At the rear of a delivery robot two spring-loaded caster arms each swing through 5 degrees on a pin like this, 1,200 a year, close above floors that are mopped daily. The pin runs fore and aft through two 10 mm reamed holes in a steel bracket whose outer faces are 81.6 mm apart, and between them through two plain polymer bushes of 10 mm bore in the arm, each loaded with up to 150 N and with a 0.5 mm shim washer outside it. It goes in from the rear, where the edge of a sensor plate lies 10 mm from its axis and the top of the sensor on that plate 8 mm below the axis, and must come out again with hand tools when an arm or its bushes are changed. The robot's plastic skirt, fitted after the pin, stands 22 mm behind the pin's head. A caster alone is changed from below, by its four screws.

Strength doesn't set the size here: 150 N over 78 mm² is 2 MPa. The bushes do, and they need a smooth, round shank. The pin is turned from C45 to 9.96 mm, which leaves a running fit in a 10 mm bore, and zinc-plated against mop water.

A head 14 mm across and 2.5 thick stops it at the rear. Its 7 mm radius clears the sensor plate by 3 and the sensor by only 1.

At the front an E-clip holds it, since that comes off with a screwdriver. The pin must then travel 86 mm to the rear, where the skirt leaves it 22, so the skirt has to come off first. The clip's groove is 8 mm in diameter and 1.05 wide, and starts 82.4 mm from the head. That is 0.8 more than the bracket's width, so a bracket folded slightly wide still takes the clip. Another 2.5 mm of pin beyond the groove backs the clip up.

Chamfers of 0.5 mm lead the nose through six holes in a row, the shims' among them.

CAD program (build123d, mm):

```python
"""Pivot pin."""

from build123d import *

BEAM = (60, 25)
LEAD_IN = 0.5
SWING_W = 72
PIN_D = 10
PIN_HEAD = (14, 2.5)
BUSH_FLANGE = (18, 1)
PIVOT_PLAY = 0.3
SHIM = (16, 10, 0.5)  # DIN 988, chosen to suit the two folded widths
CLEVIS_T = 3
CLEVIS_GAP = SWING_W + 2 * (BUSH_FLANGE[1] + SHIM[2] + PIVOT_PLAY)
CLEVIS_HALF = CLEVIS_GAP / 2 + CLEVIS_T
PIN_GROOVE_D, PIN_GROOVE_W, PIN_TAIL, PIN_FLOAT = 8, 1.05, 2.5, 0.8  # DIN 6799 8
ROCKER_GAP = BEAM[0] + 2 * (BUSH_FLANGE[1] + SHIM[2] + PIVOT_PLAY)
ROCKER_HALF = ROCKER_GAP / 2 + CLEVIS_T


def turned(profile):
    """A solid of revolution about Z from (diameter, z) corners."""
    with BuildPart() as solid:
        with BuildSketch(Plane.XZ):
            with BuildLine():
                Polyline(*[(d / 2, z) for d, z in profile], close=True)
            make_face()
        revolve(axis=Axis.Z)
    return solid.part


def sleeve(outside, bore, low, high):
    return turned([(bore, low), (outside, low), (outside, high), (bore, high)])


PIN_GRIP, ROCKER_GRIP = (2 * half + PIN_FLOAT for half in (CLEVIS_HALF, ROCKER_HALF))
PIN_SHANK, PIN_NOSE = PIN_D - 0.04, PIN_GROOVE_W + PIN_TAIL
grip = PIN_GRIP

(head, thick), end = PIN_HEAD, grip + PIN_NOSE
with BuildPart() as pin:
    add(turned([(0, -thick), (head - 2 * LEAD_IN, -thick), (head, LEAD_IN - thick), (head, 0), (PIN_SHANK, 0), (PIN_SHANK, end - LEAD_IN),
                (PIN_SHANK - 2 * LEAD_IN, end), (0, end)]))
    add(sleeve(head, PIN_GROOVE_D, grip, grip + PIN_GROOVE_W), mode=Mode.SUBTRACT)

result = pin.part
```
